The elbow motor of a teaching robot sticks out sideways from the arm, and pupils need a cover between it and their hands. The drive is 109 mm long from its mounting wall: a 42 mm round gearbox, a 42.3 mm square motor and a 46 mm brake, which all give off heat. The socket for its plug stands 6 mm further out, behind the brake. The wall has four M4 threads, 24 mm either side of the drive's axis and 18 mm below it, and 14 mm either side and 23.5 mm above. A motor lead passes through the wall 27 mm to the front and 8 mm down, in an 8 mm bush. A separate cap, 8 mm deep inside, closes the far end and takes two M3 screws from below, 20 mm either side of the axis and 5 mm from that end. The wall carries the drive itself. The drive must come out with the cover in place. Make 20 a year, for indoor use.

It carries only itself and a hand's knock, so a printed PETG shell is enough, and no mould is worth making for twenty. It is 109 mm long, as the drive is without its socket, which stands in the hollow of the cap, and 76 mm wide with 2 mm walls. That leaves almost 15 mm of air between the motor's flats and the side walls, so these walls stay clear of the hot motor.

The end wall is 3 mm, because four M4 screws clamp it to the arm. It has a 43 mm hole, through which the gearbox slides back out towards the cap. It is printed standing on this wall, so the long sides rise without support.

Seven slots, 3 mm wide and 46 mm long, let air in below the motor, and seven more let it out behind. Both rows face away from the user. The long edges are bevelled, 10 mm below and 18.5 mm above, and rounded.

The part in CadQuery (millimetres):

```python
"""Elbow housing. x runs along the drive's axis: the mounting wall's face is at x = -4, the end for the cap at x = -113. y points to the back, z up."""

import cadquery as cq

THIN_WALL = 2  # printed housings and caps
CLEARANCE = {3: 3.4, 4: 4.5, 5: 5.5, 6: 6.6}
VENT_SLOT, VENT_SLOT_PITCH = 3, 7  # in the prints, on the sides that face away
J3_GEARBOX_D = 42
ELBOW_CABLE_D, ELBOW_CABLE_AT = 8, (-27, -8)
HOUSING = 76
HOUSING_R = 2.5
CAP_BOSS_L = 10
CAP_SCREW_Y = 20
ARM_X = (-4, 84)
ELBOW_VENTS = (-98, -52)
HOUSING_VENTS = 7
ELBOW_X = -113
ELBOW_TOP = 57
ELBOW_CHAMFER = 18.5
ELBOW_LOW_CHAMFER, ELBOW_END_WALL = 10, 3

ELBOW_HOUSING_HOLES = [(side * y, z) for y, z in ((24, -18), (14, 23.5)) for side in (-1, 1)]
CAP_HOLES = [(CAP_BOSS_L / 2, side * CAP_SCREW_Y) for side in (-1, 1)]  # from a housing's open end


def both(half):
    return -half, half


def vents(plane, origin, length, count, depth):
    """A row of slots along the place's x."""
    return (
        cq.Workplane(plane, origin=origin)
        .rarray(1, VENT_SLOT_PITCH, 1, count)
        .slot2D(length, VENT_SLOT)
        .extrude(depth)
    )


def octagon(us, vs, low, high):
    """A rectangle whose two low and two high corners are cut at 45 degrees."""
    (u0, u1), (v0, v1) = us, vs
    return [(u0 + low, v0), (u1 - low, v0), (u1, v0 + low), (u1, v1 - high), (u1 - high, v1), (u0 + high, v1), (u0, v1 - high), (u0, v0 + low)]


ELBOW_OUTLINE = octagon(both(HOUSING / 2), (-HOUSING / 2, ELBOW_TOP), ELBOW_LOW_CHAMFER, ELBOW_CHAMFER)


def housing_vents(body, xs, wall):
    """Air comes in below the motor and leaves behind it."""
    x, length = sum(xs) / 2, xs[1] - xs[0]
    for plane, y, z in (("XY", 0, -HOUSING / 2), ("XZ", HOUSING / 2, 0)):
        body = body.cut(vents(plane, (x, y, z), length, HOUSING_VENTS, wall))
    return body


end = ARM_X[0]
housing = (
    cq.Workplane("YZ", origin=(ELBOW_X, 0, 0))
    .polyline(ELBOW_OUTLINE)
    .close()
    .extrude(end - ELBOW_X)
    .edges("|X")
    .fillet(HOUSING_R)
)
cavity = (
    cq.Workplane("YZ", origin=(ELBOW_X, 0, 0))
    .polyline(ELBOW_OUTLINE)
    .close()
    .offset2D(-THIN_WALL, "intersection")
    .extrude(end - ELBOW_END_WALL - ELBOW_X)
)
end_wall_holes = (
    cq.Workplane("YZ", origin=(end, 0, 0))
    .circle((J3_GEARBOX_D + 1) / 2)
    .pushPoints([ELBOW_CABLE_AT])
    .circle((ELBOW_CABLE_D - 1) / 2)
    .pushPoints(ELBOW_HOUSING_HOLES)
    .circle(CLEARANCE[4] / 2)
    .extrude(-ELBOW_END_WALL)
)
cap_holes = (
    cq.Workplane("XY", origin=(ELBOW_X, 0, -HOUSING / 2))
    .pushPoints(CAP_HOLES)
    .circle(CLEARANCE[3] / 2)
    .extrude(THIN_WALL)
)
housing = housing.cut(cavity).cut(end_wall_holes).cut(cap_holes)

result = housing_vents(housing, ELBOW_VENTS, THIN_WALL)
```
